A cutting table's lift-out grate has three upright combs, 12 mm thick, 120 high and 2,070 long, at x = -700, 0 and 700 from its middle; this part ties their ends together at the front and the back. Loose slats 1,820 long lie across the combs, with tips 180 above the combs' underside, and beyond each comb end there are 15 mm before the next grate's space begins. The crane lifts the grate with up to 300 kg of steel and slag on it, molten slag falls past all day, the cutting current returns through the frame, and we need 480 a year.

The bar has to hold three combs upright and survive slag, so it is a plain rectangle of S235, 1,820 x 120 x 10 mm, laser cut and welded across the comb ends. It gets no paint: paint would burn off, and it would insulate a frame that carries current.

Ten millimetres of thickness leave 5 of the 15 mm free, so neighbouring grates don't jam. The height equals the combs', which puts the top edge 60 mm below the slats' tips and out of the cut. The length equals the slats', so nothing sticks out at the sides.

If the crane holds the grate by the bars' ends, each bar takes half of 370 kg at three points: the 300 kg and the combs' own 70. With the bar's own 17 kg that is 0.44 kN m at its middle, and 18 MPa in a section of 10 x 120.

But the crane can't hold the bar itself: the 10 mm between neighbouring grates' bars leaves no room for a hook through it, so a hole here would be of no use. The grate hangs from its combs instead. I ask the combs' designer for two 40 mm holes in each of the two outer combs, 85 mm from its ends and 80 mm above its underside, which is midway between two slats. Without them the crane has nothing to hold, so no grate should be made before the combs have them. Held there, the grate bends the bars less than in the sum above. The holes' edges stay 65 mm clear of the bar, which therefore remains a plain rectangle.

The part in build123d (millimetres):

```python
"""Grate bar; x from the grate's middle, y from the bar's own middle, z from the floor: the combs' underside is at z = 920."""

from build123d import *

DECK_Z = 920
SLAT_L = 1820
COMB_H = 120
GRATE_BAR_T = 10


def block(x0, x1, y0, y1, z0, z1, mode=Mode.ADD):
    with Locations(((x0 + x1) / 2, (y0 + y1) / 2, (z0 + z1) / 2)):
        Box(abs(x1 - x0), abs(y1 - y0), abs(z1 - z0), mode=mode)


with BuildPart() as p:
    block(-SLAT_L / 2, SLAT_L / 2, -GRATE_BAR_T / 2, GRATE_BAR_T / 2, DECK_Z, DECK_Z + COMB_H)

result = p.part
```
